A pen's shaft must turn 212 degrees and back as a frame slides 8 mm along it. This collar is the link: the frame carries it, and it turns the shaft. Sizes in mm from the shaft's axis.
- Shaft: acetal barrel 5 across, with two helical flats 3.1 apart, left-hand lead 13.6.
- Frame: pocket 2.5 long and 8.3 wide, ceiling 5.05 above the axis; its side walls take the torque.
- Floor of a neighbouring part 5.15 below the axis.
- The shaft runs in its own bearings, so the collar shouldn't push it sideways.
- It should not matter which face goes on first.
- Both directions of stroke work, with a few newtons.
- Quantity: 200,000 a year.

One follower on one side would press the barrel against its bearings, so two opposed lugs share the torque. The block floats in its pocket, 8.1 mm wide with 0.1 mm a side, and finds its own centre on the barrel. It is 9.7 mm high and can't turn between the pocket's walls.

PA6 runs against the acetal barrel. The lugs follow the flats with 0.1 mm play a side. A full helical hole, 2.4 mm long, would need an unscrewing core. I cut a straight slot and a 3.8 mm round hole through the middle, so that each lug keeps only one flank toward each face: one for the push, one for the return. Two plain mould plates then part at mid-thickness.

The collar is alike from both faces, so it can't be fitted the wrong way round. A shallow notch in each side leaves room for the gate's scar.

The model, in FreeCAD:

```python
"""Cam collar. Two opposed lugs on the barrel's flanks turn the shaft with no side load; alike from both faces"""

import FreeCAD as App
import Part
from FreeCAD import Vector

PLAY = 0.1  # a side, on what slides or turns
RAIL = 6.3
PLATE = 1.1
CORNER = 0.6
RIB_Y = 4.15
UNIT = RAIL - 0.15  # half the frame's width; the rails that guide it stand RAIL from the axis
CEILING = UNIT - PLATE
LEAD = 13.6  # 212 degrees a push, of which 187 reach the cleaning head that the shaft turns; at friction 0.3 the cam takes 1.7 N of the spring that drives the return stroke
BARREL_D = 5
BARREL_CORE = 3.1
CAM_T = 2.4
CAM_RELIEF = 3.8
CAM_NOTCH = 0.5

ORIGIN = Vector(0, 0, 0)
X_AXIS = Vector(1, 0, 0)


def round_bar(d, x0, x1):
    """Round bar along X, its seam on the Y side."""
    bar = Part.makeCylinder(d / 2, x1 - x0, Vector(x0, 0, 0), X_AXIS)
    return bar.rotated(ORIGIN, X_AXIS, 90)


def twisted_bar(d, core, x0, x1):
    """Round bar along X with two left-handed helical flats, which face along Y at x = 0."""
    length = x1 - x0
    profile = Part.makePolygon([
        Vector(-core / 2, -d, 0),
        Vector(core / 2, -d, 0),
        Vector(core / 2, d, 0),
        Vector(-core / 2, d, 0),
        Vector(-core / 2, -d, 0),
    ])
    spine = Part.Wire(Part.makeLine(ORIGIN, Vector(0, 0, length)))
    helix = Part.makeHelix(LEAD, length, 1, 0, True)
    sweep = Part.BRepOffsetAPI.MakePipeShell(spine)
    sweep.setAuxiliarySpine(helix, True, 0)
    sweep.add(profile)
    sweep.build()
    sweep.makeSolid()
    flats = sweep.shape()
    # Turn the sweep's X, Y, Z to Y, Z, X
    flats.Placement = App.Placement(Vector(x0, 0, 0), App.Rotation(Vector(1, 1, 1), 120))
    flats.rotate(ORIGIN, X_AXIS, -360 * x0 / LEAD)
    return flats.common(round_bar(d, x0, x1))


bore, gap = BARREL_D + 2 * PLAY, BARREL_CORE + 2 * PLAY
half_y, half_z = RIB_Y - PLAY, CEILING - 2 * PLAY
part = Part.makeBox(CAM_T, 2 * half_y, 2 * half_z, Vector(-CAM_T / 2, -half_y, -half_z))
part = part.makeFillet(CORNER, [e for e in part.Edges if e.BoundBox.XLength > CAM_T / 2])
part = part.makeChamfer(0.3, [e for e in part.Edges if e.BoundBox.XLength < CAM_T / 2])
part = part.cut(twisted_bar(bore, gap, -CAM_T, CAM_T))

# Each lug keeps one flank toward each face, for the push and the return
slot_w = gap + PLAY
slot = Part.makeBox(2 * CAM_T, slot_w, 2 * bore, Vector(-CAM_T, -slot_w / 2, -bore))
slot = slot.common(round_bar(bore, -CAM_T, CAM_T))
relief = Part.makeCylinder(CAM_RELIEF / 2, 2 * CAM_T, Vector(-CAM_T, 0, 0), X_AXIS)
notches = [
    Part.makeBox(
        2 * CAM_T,
        2 * CAM_NOTCH,
        3 * CAM_NOTCH,  # room for the gate's scar
        Vector(-CAM_T, y - CAM_NOTCH, -1.5 * CAM_NOTCH),
    )
    for y in (RIB_Y - PLAY, PLAY - RIB_Y)
]

result = part.cut(slot).cut(relief)
for notch in notches:
    result = result.cut(notch)
Part.show(result)
```
